On the support side of a robot arm's shoulder and elbow, a hollow journal is screwed to the swinging link and turns in a ball bearing, while cables pass through its middle. Measured outward from the floor of the link's 60 mm pilot bore, which is 3 mm deep, a seal lip for a 60 mm shaft runs between 4.5 and 11.5 mm and a 60 × 78 × 10 bearing sits from 12 to 22 mm; the link offers four M4 threads, 7.5 mm deep, on a 49 mm circle, and at the elbow a 27.5 mm cable guard enters the outer end by about 8 mm. The radial load reaches 5.5 kN when the base accelerates hard, the bearing and seal go on from the link's side, and 600 pieces are needed a year.

A seal lip and a bearing both run on this surface, so it is C45 steel, turned from tube, with pilot and journal in one chucking. The journal is then ground.

The pilot is 59.98 mm for a slide fit in the link. From 4 mm up the journal is 60.005 mm, which holds the inner ring. A 64 mm head, 2 mm thick, keeps the ring from walking off outward. The 0.8 mm chamfer at the foot starts under the seal's lip.

The bore is 38 mm. It clears the cable guard and leaves an 11 mm wall, with the screw circle in its middle. The 7.5 mm counterbores then have 1.75 mm of steel on either side. Their floors lie 19 mm up, so M4 × 25 screws engage 6 mm.

Four M4 hold perhaps 1.7 kN by friction. The pilot takes the rest of the 5.5 kN.

The model, in CadQuery:

```python
"""Arm stub."""

import cadquery as cq

d = 60
width = 10
bore = 38
pcd = 49
screw = 4
screw_l = 25
pilot = 12
head = 2
CLEARANCE = 4.5
COUNTERBORE = 8
SLIP = 0.02  # play of a pilot, off the shaft
SNUG = 0.005  # interference of a ball bearing on its journal, ground to k5; the thin bearings on the stubs have C3 clearance
STUB_LEAD_IN = 0.8  # starts under the free lip of the seal

neck = pilot + width
end = neck + head
grip = screw_l - 1.5 * screw

size = STUB_LEAD_IN
inner = bore / 2
pilot_r = (d - SLIP) / 2
journal_r = (d + SNUG) / 2
head_r = (d + 4) / 2

steps = [
    (inner + size, 0),
    (pilot_r - size, 0),
    (pilot_r, size),
    (pilot_r, 3),
    (journal_r, 4),
    (journal_r, neck),
    (head_r - size, neck),
    (head_r, neck + size),
    (head_r, end - size),
    (head_r - size, end),
    (inner + size, end),
    (inner, end - size),
    (inner, size),
]

piece = cq.Workplane("XZ").polyline(steps).close().revolve(360, (0, 0), (0, 1))

# screws, with their heads sunk
result = (
    piece.faces(">Z")
    .workplane(origin=(0, 0, 0))
    .polarArray(pcd / 2, 45, 360, 4)
    .cboreHole(CLEARANCE, COUNTERBORE - 0.5, end - grip)
)
```
